One gearbox of a motion platform turns two cranks, one on each side. Design the shaft that joins them. Distances count from the gearbox's middle.

- Gearbox: hollow output, 35 mm bore, from −70 to +70 mm, with one 10 mm keyway along its whole length, 20.8 mm deep from the axis.
- Cranks: 35 mm bores from 89 to 133 mm on each side, each with two opposite 10 mm keyways of the same depth. One of them lines up with the gearbox's.
- A cap closes each crank at 133 mm. Its M8 screw must draw the crank inward, against a loose sleeve that fills the gap from 70 to 89 mm, and reaches up to 16 mm past the cap.
- The shaft goes in from one side, with the gearbox already in place.
- Torque: 447 N m at peak. Under side load one crank may take 635 N m, while the other pushes back with 188. Each crank also pushes across the shaft with up to 5 kN, and side load at its tip adds up to 200 N m of bending.
- 180 a year.

It must slide through the gearbox, so it has one diameter from end to end: 34.98 mm, ground, with 1 mm chamfers. It is turned from 42CrMo4.

Where the shaft leaves the gearbox, 5 kN acts 41 mm out. With the 200 N m from the crank's tip it bends the full section with 405 N m, or 96 MPa. The weakest place for torque is under a crank, where two opposite seats leave a 25 mm core. 635 N m on one side gives 207 MPa of shear there, equal to about 360 in tension. At the seats' inner ends, 86 mm from the middle, 5 kN acting 25 mm further out and the 200 N m also bend this core with 325 N m, or 212 MPa. Together that equals about 416 MPa in tension. Tempered 42CrMo4 yields above 600 MPa, so this holds at peak; fatigue at the seats is to be tested.

The middle seat takes a 125 mm key. 447,000 / 17.5 / (115 × 3) gives 74 MPa on its flank. With 635 N m on one crank, its two 40 mm keys, counted as one and a half, bear 635,000 / 17.5 / (1.5 × 40 × 3), or 202 MPa; the cranks' steel yields above 300. The end seats run out at the shaft's ends. Each crank's keys are pressed into them before the crank is slid on. The seats on one side are milled in line in one set-up, so that both cranks point the same way.

The shaft is 264 mm long and ends 1 mm short of each cap. The cap's screw therefore pulls on the crank and not on the shaft's end. M8 threads are 18 mm deep.

The part in CadQuery (millimetres):

```python
"""Drive shaft."""

import cadquery as cq

HANDS = (-1, 1)
SHAFT_D, SHAFT_FIT, SHAFT_CHAMFER, SHAFT_END_THREAD = 35, 34.98, 1, 18
KEY_W = 10
KEY_H = 8
KEY_DEPTH = 5
MID_KEY, HUB_KEY = 125, 40  # at 447 N m the flanks bear 74 MPa in the gearbox, and 71 MPa under each crank's two keys if the cranks share it evenly; 635 N m on one crank makes that 202 MPa
CRANK_Y = 89
CRANK_T = 8
HUB_W = 28
CRANK_OUT = CRANK_Y + 2 * CRANK_T + HUB_W
HUB_Y, SHAFT_HALF = CRANK_Y + CRANK_T + HUB_W / 2, CRANK_OUT - 1


def both_y(half):
    return list(half) + [(x, -y) for x, y in reversed(half)]


def key_seat(y, length, side=1):
    plane = cq.Plane(origin=(0, 0, side * (SHAFT_D / 2 - KEY_DEPTH)), xDir=(side, 0, 0), normal=(0, 0, side))
    return cq.Workplane(plane).center(0, y).slot2D(length, KEY_W, 90).extrude(KEY_H)


TAP_DRILL_M8, DRILL_POINT = 6.8, 1.2


def tapped_ends(d, half, thread, chamfer_size):
    """The section of a round bar with an M8 hole in each end."""
    hole = half - thread - 5
    return both_y([(0, hole - DRILL_POINT), (TAP_DRILL_M8 / 2, hole), (TAP_DRILL_M8 / 2, half - thread), (4, half - thread), (4, half), (d / 2 - chamfer_size, half), (d / 2, half - chamfer_size)])


HUB_SEAT = HUB_KEY + 2 * KEY_W  # it runs out at the shaft's end
HUB_SEAT_Y = HUB_Y + KEY_W / 2

part = (
    cq.Workplane("XY")
    .polyline(tapped_ends(SHAFT_FIT, SHAFT_HALF, SHAFT_END_THREAD, SHAFT_CHAMFER))
    .close()
    .revolve(360, (0, 0, 0), (0, 1, 0))
    .cut(key_seat(0, MID_KEY))
)
for s in HANDS:
    for side in HANDS:
        part = part.cut(key_seat(s * HUB_SEAT_Y, HUB_SEAT, side))

result = part
```
